The open lower end of a drone motor's spinning steel ring needs a piece that keeps it round, spaces its 42 magnets and offers a place for balancing weight. From the steel ring's lower edge upward, its bore is 146.8 mm for the first 8.5 and 145.2 beyond, its outside is 150.4, and ten countersunk M2 holes lie at height 4.5, at 13, 43, 85, 115, 157, 187, 229, 259, 301 and 331°. The magnets, 8.7 wide, start at height 9.5 with their inner faces at radius 69.6, the first at 0°; a fixed stator of radius 69 stands inside them, and cables pass more than 4 below the edge. It runs at up to 4,000 rpm in rain; 500 a year.

Steel here would carry flux from magnet to magnet, so the ring is 6061 aluminium. It is turned from tube for concentric fits, then its comb is milled, and it is anodised.

A 146.74 mm spigot, 8 long, centres it in the steel ring, and a rim 2.5 high stops against the lower edge. Ten M2 threads hold it. The spigot's wall is 3.8, which gives them nearly two diameters of thread.

Above the spigot stand 42 teeth, 2 high, with gaps of 8.9 for the 8.7 magnets. The magnets rest on the gaps' floors, which sets height and spacing while the glue cures.

The bore of 139.2 is flush with the magnets and so keeps their 0.6 clearance to the stator. A groove 3 wide and 1.5 deep opens inward; putty in it is pressed outward by the spin and cannot fly off.

The part in CadQuery (millimetres):

```python
"""End ring. The steel ring's lower edge, from which the brief measures heights, is at z = 10.5."""

import cadquery as cq

LEAD_IN, EDGE_BREAK = 0.5, 0.3
POLES = 42
STACK_Z = 20
STATOR_D = 138
RING_D = 150.4
RING_END_BORE = 146.8
RING_Z = 10.5
SPIGOT_D, SPIGOT_L = RING_END_BORE - 0.06, 8
AIR_GAP = 0.6
MAGNET_W = 8.7
MAGNET_R = STATOR_D / 2 + AIR_GAP
SKIRT_Z, COMB_D, COMB_H, COMB_GAP = 8, 144.8, 2, MAGNET_W + 0.2  # the end ring's lower edge, and its comb between the magnets
PUTTY_D, PUTTY_W, PUTTY_Z = 2 * MAGNET_R + 3, 3, (9.5, 56.6)  # a groove for balancing putty, here and in the part at the steel ring's upper end
POST_PAIRS = 5  # of ring screws
POST_ANGLES = sorted((first + 360 * k / POST_PAIRS) % 360 for first in (-59, -29) for k in range(POST_PAIRS))
RING_SCREW_Z = (15, 55)

outer, spigot, c = RING_D / 2, SPIGOT_D / 2, LEAD_IN
step, top = RING_Z + SPIGOT_L, STACK_Z + COMB_H
ring = (
    cq.Workplane("XZ")
    .polyline([(MAGNET_R + c, SKIRT_Z), (outer - c, SKIRT_Z), (outer, SKIRT_Z + c), (outer, RING_Z - EDGE_BREAK), (outer - EDGE_BREAK, RING_Z), (spigot, RING_Z),
               (spigot, step - c), (spigot - c, step), (COMB_D / 2, step), (COMB_D / 2, top), (MAGNET_R, top), (MAGNET_R, SKIRT_Z + c)])
    .close()
    .revolve(360, (0, 0, 0), (0, 1, 0))
)

groove = cq.Workplane("XY", origin=(0, 0, PUTTY_Z[0])).circle(PUTTY_D / 2).extrude(PUTTY_W)
ring = ring.cut(groove)

# the comb that spaces the magnets
gaps = (
    cq.Workplane("XY", origin=(0, 0, STACK_Z))
    .polarArray(MAGNET_R, 0, 360, POLES)
    .rect(10, COMB_GAP)
    .extrude(COMB_H)
)
ring = ring.cut(gaps)

screw_hole = cq.Workplane("YZ", origin=(outer, 0, RING_SCREW_Z[0])).circle(1).extrude(-8)
for angle in POST_ANGLES:
    ring = ring.cut(screw_hole.rotate((0, 0, 0), (0, 0, 1), angle))

result = ring
```
